A knob on the mower's panel sets the cutting height through this screw. It turns in place and moves a brass nut that carries the cutter.

Heights are from the panel's underside, upward positive:
- The panel has a 10.3 mm bore up to +8, with a seat for a 10 x 2 O-ring at its top.
- A washer lies on top. The knob's underside is at +10; its 10.2 mm bore is 16 deep, with a 3.2 mm cross hole at +14.
- The nut is M12 x 1.75, 13 long. Its top must travel from −34 to −4, and stop there metal to metal.
- The cutting motor rises to −55.5.

The cutter weighs about 20 N and must not creep down. A hand may jam the knob with 3 N m. It is damp. 40 a year.

The nut decides the thread. M12 x 1.75 has a lead angle of only 2.9°, well below steel on brass's friction angle of about 6°, so at rest the cutter's weight can't turn it. A running cutter shakes, which can free a thread; then the O-ring brakes the screw. Even without friction in the thread the weight gives only 20 × 1.75 / 2π = 5.6 N mm, or 1.1 N at the journal's surface, and the squeezed ring drags harder than that.

I turn the screw from 303 stainless, 78 mm long, ending 2.5 mm short of the raised motor. A 20 mm collar lies 0.3 mm under the panel and takes upward thrust; its lower face stops the nut at −4. A 3 mm relief below it lets the nut reach that face.

At the bottom, a 4 mm cross hole takes a pin that stops the nut at −47. The tip is 9.5 mm, so the nut passes on before the pin is fitted. A 3 N m jam gives roughly 3 / (0.2 × 0.012) = 1,250 N. On the 34 mm² left beside the hole, that is 37 MPa.

The 10 mm journal runs through the O-ring into the knob, with a 3 mm cross hole for its pin.

The part in OpenSCAD (millimetres):

```openscad
// Height screw.
//
// z = 0 is its lower end, 53 below the panel's underside; SCREW_Z and KNOB_Z are heights above the ground, where the panel's underside is at 234.

$fn = 96;

LEAD_D = 12;
SCREW_Z = 181;
SCREW_STEPS = [[9.5, 7], [LEAD_D, 46], [9.5, 49], [20, 52.7], [10, 78]];  // tip, thread, relief, collar, journal
STOP_PIN = [4, 4];  // diameter, height: the nut ends its travel on this pin and on the collar, so the jam's thrust stays between nut and screw
KNOB_Z = 244;
KNOB_PIN = [3, 4];

// The half section of a turned piece from its [diameter, to] steps, with the outer edges broken.
function stepped(steps, chamfer_by = 0.5) = [
    [0, 0],
    for (k = [0 : len(steps) - 1])
        let (
            r = steps[k][0] / 2,
            c = chamfer_by,
            z = k == 0 ? 0 : steps[k - 1][1],
            to = steps[k][1]
        )
        each concat(
            k == 0 || steps[k - 1][0] < steps[k][0] ? [[r - c, z], [r, z + c]] : [[r, z]],
            k == len(steps) - 1 || steps[k + 1][0] < steps[k][0] ? [[r, to - c], [r - c, to]] : [[r, to]]
        ),
    [0, steps[len(steps) - 1][1]]
];

// Revolves a half section of [radius, z] about z.
module turned(section) {
    rotate_extrude() polygon(section);
}

difference() {
    turned(stepped(SCREW_STEPS));  // M12
    for (pin = [[KNOB_PIN[0], KNOB_Z + KNOB_PIN[1] - SCREW_Z], STOP_PIN])
        translate([0, 0, pin[1]])
            rotate([0, 90, 0])
                cylinder(d = pin[0], h = LEAD_D, center = true);
}
```
